The basket collects the dirt in a pool robot. Water enters from below and leaves through its sides. x from the centre plane, y rearward, z up.
- Holds 2.5 litres or more; carries 180 µm mesh.
- Stands at z 34 round the inlet's collar, about 153 x 31, centred on y -42, top at z 40.
- Lifts straight up through an opening x ±102, y -88 to 46, with front corners of radius 50. The lid side limits its rim to z 194.
- Floor magnets 10 x 3 at (±58, 14), tops at z 34, hold it down.
- Ribs on the chassis floor guide it, and block it if turned round, provided that its front corners are much rounder than the rear ones.
- A rubber flap closes the inlet when the flow stops: three 2.9 mm screws at x -55, 0 and 55, y -21, z 72.
- A cover catches under its rim.
- Chlorine, salt, wet leaves; 30,000 a year.

Polypropylene is light, shrugs off chlorine, and the mesh of the same plastic welds to it. The walls are 2 mm and lean by 1.5°, so the basket leaves both its mould and its guides easily.

At the top it is 194 x 126, with a rim of 2.5 all round for the cover's catches. Inside, a mean section of 209 cm² over 15.8 cm makes 3.3 litres, and the throat takes about 0.2. Front corners have a radius of 48, rear ones 26, so that it fits only one way round.

Three rows of windows on all four sides open about 0.05 m² to the mesh; four slides form them. The bars between keep the walls stiff.

The throat rises to z 72, so dirt on the floor lies below its mouth. A flared foot finds the collar, and two bars across the opening carry the shut flap. Pockets over the floor magnets take two more of the same size, with 1 mm of floor between each pair.

CAD program (CadQuery, mm):

```python
"""Basket."""

import cadquery as cq
from math import radians, tan

DRAFT = 1
LEAST = 0.55
S29 = (2.3, 3.2, 6)
INLET_Y = -42
INLET_L = 150
INLET_W = 28
MAGNET_AT = (58, 14)
BASKET_Z, BASKET_TOP, BASKET_DRAFT, THROAT_TOP = 34, 194, 1.5, 72
BASKET = [(-97, -84, 48), (97, -84, 48), (97, 42, 26), (-97, 42, 26)]  # at the top
MAGNET_TOP = BASKET_Z + 4
FLAP_SCREWS = (-55, 0, 55)
FLAP_Y = INLET_Y + 21
THROAT_BARS = (-25, 25)


def slope(angle):
    return tan(radians(angle))


def centred(length, width, r, at):
    x, y = at
    return [
        (x - length / 2, y - width / 2, r),
        (x + length / 2, y - width / 2, r),
        (x + length / 2, y + width / 2, r),
        (x - length / 2, y + width / 2, r),
    ]


def outline(corners, inset=0, z=0):
    """A rounded rectangle through corners (x, y, radius), drawn inset further in, at height z."""
    (x0, y0, front), _, (x1, y1, back), _ = corners
    x0, y0, x1, y1 = x0 + inset, y0 + inset, x1 - inset, y1 - inset
    front, back = front - inset, back - inset
    return (
        cq.Workplane("XY", origin=(0, 0, z))
        .moveTo(x0 + front, y0)
        .lineTo(x1 - front, y0)
        .tangentArcPoint((x1, y0 + front), relative=False)
        .lineTo(x1, y1 - back)
        .tangentArcPoint((x1 - back, y1), relative=False)
        .lineTo(x0 + back, y1)
        .tangentArcPoint((x0, y1 - back), relative=False)
        .lineTo(x0, y0 + front)
        .tangentArcPoint((x0 + front, y0), relative=False)
        .close()
        .val()
    )


def prism(corners, z0, z1, draft=0, inset=0):
    """The outline at z0, drawn to z1; it narrows by the draft on its way."""
    far = inset + abs(z1 - z0) * slope(draft)
    solid = cq.Solid.makeLoft([outline(corners, inset, z0), outline(corners, far, z1)], True)
    return cq.Workplane(obj=solid)


def rods(points, z0, z1, d, draft):
    """Round posts from z0 to z1, d across at z1, thicker toward z0 by the draft."""
    length = abs(z1 - z0)
    post = cq.Solid.makeCone(
        d / 2 + length * slope(draft), d / 2, length, cq.Vector(0, 0, 0), cq.Vector(0, 0, z1 - z0)
    )
    return (
        cq.Workplane("XY", origin=(0, 0, z0))
        .pushPoints(points)
        .eachpoint(lambda loc: post.moved(loc), True)
    )


def pilots(points, mouth, floor, size):
    """The cored holes for thread-forming screws; they narrow from their mouths."""
    return rods(points, mouth, floor, size[0] + 0.1 - 2 * abs(floor - mouth) * slope(LEAST), LEAST)


def inlet(grow):
    return centred(INLET_L + 2 * grow, INLET_W + 2 * grow, 8 + grow, (0, INLET_Y))


def basket_room(inset, z0=BASKET_Z + 2):
    return prism(BASKET, BASKET_TOP, z0, BASKET_DRAFT, inset)


def basket_windows():
    middle = BASKET_Z + 80
    ends = (
        cq.Workplane("XZ", origin=(0, 0, middle))
        .rarray(37, 47, 4, 3)
        .rect(32, 42)
        .extrude(100, both=True)
    )
    sides = (
        cq.Workplane("YZ", origin=(0, -16, middle))
        .rarray(42, 47, 2, 3)
        .rect(37, 42)
        .extrude(110, both=True)
    )
    return ends, sides


def throat_room():
    """It has a lead-in for the collar, and bars that carry the shut flap."""
    room = prism(inlet(1.7), BASKET_Z, THROAT_TOP, DRAFT)
    narrowing = 2 * 8 * slope(DRAFT)
    for x in THROAT_BARS:
        bar = (
            cq.Workplane("XY", origin=(x, INLET_Y, THROAT_TOP))
            .rect(2.2, 2 * INLET_W)
            .workplane(offset=-8)
            .rect(2.2 - narrowing, 2 * INLET_W - narrowing)
            .loft(ruled=True)
        )
        room = room.cut(bar)
    return room.union(prism(inlet(2.4), BASKET_Z, BASKET_Z + 1.5, 30))


def make_basket():
    magnets = [MAGNET_AT, (-MAGNET_AT[0], MAGNET_AT[1])]
    screws = [(x, FLAP_Y) for x in FLAP_SCREWS]

    body = basket_room(0, BASKET_Z).union(prism(BASKET, BASKET_TOP, BASKET_TOP - 2.5, inset=-2.5))
    body = body.cut(basket_room(2))
    for windows in basket_windows():
        body = body.cut(windows)

    body = body.union(prism(inlet(3.7), BASKET_Z, THROAT_TOP, DRAFT))
    for x in FLAP_SCREWS:
        body = body.union(prism(centred(7.6, 11.6, 3, (x, FLAP_Y - 2)), THROAT_TOP, BASKET_Z, -LEAST))
    body = body.union(rods(magnets, BASKET_Z, MAGNET_TOP, 14, DRAFT))

    pockets = (
        cq.Workplane("XY", origin=(0, 0, MAGNET_TOP - 3))
        .pushPoints(magnets)
        .circle(10.3 / 2)
        .extrude(3)
    )
    return (
        body.cut(throat_room())
        .cut(pockets)
        .cut(pilots(screws, THROAT_TOP, THROAT_TOP - 10, S29))
        .cut(rods(screws, BASKET_Z, THROAT_TOP - 12, 4, LEAST))
    )


result = make_basket()
```
